Inside the rear cover of a small motor, a capacitor has to be held clear of the casting and the cover.

- Capacitor: 40 mm across, 70 mm long, 104 g, with an M8 stud and nut at one end. It lies parallel to the motor's rear face.
- Datum: the rear face. The capacitor's axis is 26 mm above it, and the cover's inside is at 50 mm.
- The end with the stud stands 32 mm from the shaft axis; the body points inward across the axis.
- The face offers a flat arm 24 mm wide running outward from there to radius 67 mm, with two M4 threads at radius 50 mm, 13 mm apart.
- The capacitor's metal parts must be earthed through this part.
- Running vibration, and transport knocks taken as 10 g.
- 30,000 a year.

An angle bracket is enough: a foot on the arm and an upright for the stud. I stamp and bend it from 1.5 mm galvanised DX51D. The zinc needs no painting afterwards, so it earths the stud through bare contact.

The bracket is 24 mm wide, the same as the arm. The foot runs 26 mm outward, away from the capacitor, so both M4 screws can be reached from the rear before the capacitor goes on. The upright is 37 mm high, with its 8.5 mm hole at 26 mm. That leaves 6 mm under the capacitor and 4 mm to the cover.

A knock of 10 g on 104 g, with the weight centred 35 mm from the upright, bends the sheet with about 36 N mm. Over 24 × 1.5 mm that is 4 MPa, so thicker sheet would gain nothing. The inside bend radius equals the thickness, and the free corners are rounded for the fitter's hands.

CAD program (OpenSCAD, mm):

```openscad
// Capacitor holder.

$fn = 96;

CLEAR = [[4, 4.5], [5, 5.5], [6, 6.6], [10, 11]];
CAP_H = 26;
CAP_HOLE = 8.5;
HOLDER_T = 1.5;
HOLDER_W = 24;
HOLDER_L = 26;
HOLDER_TOP = 37;
HOLDER_SCREW = [18, 6.5];
HOLDER_CORNER = 2;

HOLDER_SCREWS = [for (side = [-1, 1]) [HOLDER_SCREW[0], side * HOLDER_SCREW[1]]];

eps = 0.01;

function arc(c, r, from, to, n = $fn / 4) =
    [for (i = [0:n]) let (a = from + (to - from) * i / n) c + r * [cos(a), sin(a)]];

module profile() {
    bend = [2 * HOLDER_T, 2 * HOLDER_T];
    polygon(concat(
        arc(bend, 2 * HOLDER_T, 180, 270),
        [[HOLDER_L, 0], [HOLDER_L, HOLDER_T]],
        arc(bend, HOLDER_T, 270, 180),
        [[HOLDER_T, HOLDER_TOP], [0, HOLDER_TOP]]
    ));
}

// Waste outside a rounded corner, with the arc centre at the origin
module corner_cutter() {
    linear_extrude(HOLDER_T + 2 * eps)
        difference() {
            square(HOLDER_CORNER + eps);
            circle(r = HOLDER_CORNER);
        }
}

module holder() {
    difference() {
        rotate([90, 0, 0])
            linear_extrude(HOLDER_W, center = true)
                profile();

        for (m = [0, 1])
            mirror([0, m, 0]) {
                translate([HOLDER_L - HOLDER_CORNER, HOLDER_W / 2 - HOLDER_CORNER, -eps])
                    corner_cutter();
                translate([HOLDER_T + eps, HOLDER_W / 2 - HOLDER_CORNER, HOLDER_TOP - HOLDER_CORNER])
                    rotate([0, -90, 0])
                        corner_cutter();
            }

        for (p = HOLDER_SCREWS)
            translate([p[0], p[1], -eps])
                cylinder(d = lookup(4, CLEAR), h = HOLDER_T + 2 * eps);

        translate([-eps, 0, CAP_H])
            rotate([0, 90, 0])
                cylinder(d = CAP_HOLE, h = HOLDER_T + 2 * eps);
    }
}

holder();
```
